Left arm of a waitress figure that holds a serving tray. It is rigid, looks like a sleeved arm with a hand, and is painted. Yearly need: 200.

Datum: the shoulder axis, where it meets the arm's flat joint face. The axis runs crosswise.
- At the shoulder it meets an aluminium disc, 62 mm across and 6 mm thick, on the robot's skeleton. Four M5 screws and two 6 mm pins share a 46 mm circle, the pins at 45 degrees to the screws. One screw is straight above the axis; the pins are opposite each other, one up and to the rear, one down and to the front. All come from the inner side.
- The tray's flat underside lies 176 mm below the datum. Two M3 screws come down into the hand: one 334 mm ahead and 20 mm inboard, one 384 mm ahead and 24 mm inboard.

If dishes stand on one side, this arm takes the full 100 N, 312 mm ahead of the axis. Soup will run over the hand.

The load twists the shoulder with 100 N × 0.312 m = 31 N·m. The pins take it, 680 N each, which presses a 4 mm wall with 28 MPa; creep there is to be tested. The tube of the arm itself has an easy time: under 2 MPa just below the shoulder.

So a hollow shell will do, and rotational moulding in PA6 gives one without a seam for soup to enter. The upper arm leans forward, the forearm rises to the tray, and a rolled bead ends the sleeve at the elbow.

Two faces matter. The shoulder is cut flat against the disc, and the palm is flat and level under the tray. Moulded threads would not last in 4 mm of nylon, so the holes are sized for rivet nuts: 7 mm for M5 and 5 mm for M3. The two in the palm must be of the closed kind, or soup would run through them into the arm. The pin holes are 6.2 mm and are drilled with the palm held level, so that the tray ends up level too.

The model, in CadQuery:

```python
"""Left arm, drawn where it stands on the robot: the origin is on the floor under the robot's middle, the front is -y, the left +x. The brief's datum is at (152, 4, 1210)."""

import math
import cadquery as cq

WALL = 4
SHOULDER_FILL = 1.8
SHOULDER_X, ARMPIT_Z, NECK_Z = 152, 1158, 1304  # the shoulder's joint face, and the heights between which it is cut
ARM_ROWS = [
    (118, 2, 1265, 0, 26, 14),
    (132, 2, 1258, 0, 40, 26),
    (148, 2, 1246, 0, 51, 35),
    (160, 1, 1228, 0, 54, 42),
    (168, 0, 1205, 2, 53, 45),
    (180, -5, 1180, 7, 42, 45),
    (187, -10, 1158, 12, 34, 44),
    (184, -23, 1120, 17, 35, 43),
    (174, -46, 1050, 18, 36, 41),
    (166, -65, 990, 19, 34, 36),
    (161, -77, 953, 19, 34, 35),
    (159, -85, 928, 24, 35, 34),
    (158, -96, 910, 48, 37, 35),
    (157, -112, 900, 70, 38, 36),
    (156, -130, 899, 90, 39, 37),
    (155, -144, 902, 106, 40, 39),
    (155, -152, 906, 117, 40, 39),  # edge of the cuff
    (154, -161, 912, 122, 35, 35),
    (152, -182, 927, 123, 36, 36),
    (148, -207, 945, 123, 36, 36),
    (143, -246, 970, 123, 32, 32),
    (138, -278, 991, 123, 27, 27),
    (136, -292, 1000, 120, 26, 26),  # wrist
    (135, -304, 1008, 113, 34, 28),
    (133, -322, 1015, 102, 38, 26),
    (130, -355, 1020, 94, 38, 23),
    (127, -388, 1022, 90, 36, 20),
    (125, -404, 1022, 90, 33, 19),
    (124, -414, 1022, 90, 27, 16),
    (124, -420, 1022, 90, 20, 12),  # tip of the mitten
]
CUFF_ROW, CUFF_R, CUFF_BEAD = 16, 34, 8  # a rolled bead ends the sleeve
TIP_R, PALM_Z, TRAY_SCREWS = 10, 1034, ((132, -330), (128, -380))
RIVET_NUT = {3: (5, 11), 5: (7, 12)}  # hole, length
COLUMN = 40
COLUMN_WALL = 4
BAR = 25
BAR_WALL = 2
BAR_Z = 1210
BAR_Y = COLUMN / 2 - COLUMN_WALL - BAR / 2  # the skeleton's shoulder bar lies against the rear wall of its upright tube
SPIGOT = 20
SPIGOT_Y = BAR_Y + BAR / 2 - BAR_WALL - SPIGOT / 2
DISC_PCD = 46
DISC_PIN = 6
DISC_PIN_PLAY = 0.2


def eased(rows, ring, spacing):
    """Rings at even steps, on curves that pass through the rows and never overshoot them: a loft through uneven sections bulges."""
    given = [ring(*row) for row in rows]
    steps = [sum((p - q).Length for p, q in zip(a, b)) / len(a) for a, b in zip(given, given[1:])]
    rates = [[(v - u) / h for u, v in zip(a, b)] for a, b, h in zip(rows, rows[1:], steps)]
    slopes = [rates[0], *([2 * p * q / (p + q) if p * q > 0 else 0 for p, q in zip(a, b)] for a, b in zip(rates, rates[1:])), rates[-1]]
    rings, count = [], round(sum(steps) / spacing)
    for i in range(count + 1):
        run, k = i * sum(steps) / count, 0
        while k < len(steps) - 1 and run > steps[k]:
            run, k = run - steps[k], k + 1
        t, h = run / steps[k], steps[k]
        rings.append(ring(*((1 + 2 * t) * (1 - t) ** 2 * a + t * (1 - t) ** 2 * h * p + t * t * (3 - 2 * t) * b + t * t * (t - 1) * h * q for a, b, p, q in zip(rows[k], rows[k + 1], slopes[k], slopes[k + 1]))))
    return rings


def arm_ring(x, y, z, lean, half_width, half_depth):
    """Points round an oval section of the left arm, from its inner side."""
    place = cq.Plane((x, y, z), (-1, 0, 0), (0, math.sin(math.radians(lean)), math.cos(math.radians(lean))))
    return [place.toWorldCoords((half_width * math.cos(k * math.tau / 24), half_depth * math.sin(k * math.tau / 24))) for k in range(24)]


def skin(rings, wall=0):
    """The smooth solid through rings of points; with wall, the room that lies so far inside it."""
    moved = []
    for k, ring in enumerate(rings):
        middle = sum(ring, cq.Vector()) / len(ring)
        near = [(rings[j], way) for j, way in ((k - 1, -1), (k + 1, 1)) if 0 <= j < len(rings)]
        normals = [(ring[(i + 1) % len(ring)] - ring[i - 1]).cross(sum(((r[i] - p).normalized() * way for r, way in near), cq.Vector())).normalized() for i, p in enumerate(ring)]
        outward = math.copysign(1, sum(n.dot(p - middle) for n, p in zip(normals, ring)))
        points = [p - n * wall * outward for p, n in zip(ring, normals)]
        if len(near) == 1:  # the two ends stay flat
            end = cq.Plane(sum(points, cq.Vector()) / len(points), normal=(ring[0] - middle).cross(ring[len(ring) // 4] - middle))
            points = [p.projectToPlane(end) for p in points]
        moved.append([*points, points[0]])
    flank = cq.Face.makeSplineApprox(moved, tol=0.1, minDeg=3, maxDeg=3)
    ends = [cq.Face.makeFromWires(cq.Wire.assembleEdges([edge])) for edge in flank.Edges() if (edge.startPoint() - edge.endPoint()).Length < 1e-4]
    return cq.Solid.makeSolid(cq.Shell.makeShell([flank, *ends])).fix()


def block(x0, x1, y0, y1, z0, z1):
    return cq.Workplane(origin=(x0, y0, z0)).box(x1 - x0, y1 - y0, z1 - z0, centered=False)


def arm_body(wall=0):
    body = (
        cq.Workplane(obj=skin(eased(ARM_ROWS, arm_ring, 6), wall))
        .cut(block(0, SHOULDER_X + wall, -100, 100, ARMPIT_Z, NECK_Z))  # shoulder face
        .cut(block(0, 300, -500, -200, PALM_Z - wall, ARMPIT_Z))  # palm
        .cut(block(0, 300, -500, ARM_ROWS[-1][1] + 1 + wall, 900, ARMPIT_Z))  # tip
        .faces("<Y").edges().fillet(TIP_R - wall)
    )
    if wall > 0:
        body = body.faces("|X").edges().fillet(SHOULDER_FILL)
    x, y, z, lean, *_ = ARM_ROWS[CUFF_ROW]
    across = cq.Plane((x + CUFF_R, y, z), (-1, 0, 0), (0, -math.cos(math.radians(lean)), math.sin(math.radians(lean))))
    bead = cq.Workplane(across).circle(CUFF_BEAD - wall).revolve(360, (CUFF_R, 0, 0), (CUFF_R, -1, 0))
    return body.union(bead)


def bore(plane, points, diameter, depth, above=1):
    """Pins that cut holes down the plane's z at each point."""
    return cq.Workplane(plane).workplane(offset=above).pushPoints(points).circle(diameter / 2).extrude(-(depth + above))


def circle_points(diameter, count, start=0):
    return [(diameter / 2 * math.cos(a), diameter / 2 * math.sin(a)) for a in (math.radians(start + 360 * k / count) for k in range(count))]


DISC_SCREWS, DISC_PINS = circle_points(DISC_PCD, 4), circle_points(DISC_PCD, 2, 45)

# The arm's joint face; z looks into the torso.
shoulder = cq.Plane((SHOULDER_X, SPIGOT_Y, BAR_Z), (0, 0, 1), (-1, 0, 0))
palm = cq.Plane((0, 0, PALM_Z), (1, 0, 0), (0, 0, 1))

# The pins' holes are drilled in the jig that holds the palm level.
arm = (
    arm_body()
    .cut(arm_body(WALL))
    .cut(bore(shoulder, DISC_SCREWS, RIVET_NUT[5][0], 2 * WALL, above=2))
    .cut(bore(shoulder, DISC_PINS, DISC_PIN + DISC_PIN_PLAY, 2 * WALL, above=2))
    .cut(bore(palm, TRAY_SCREWS, RIVET_NUT[3][0], 2 * WALL, above=2))
)

result = arm
```
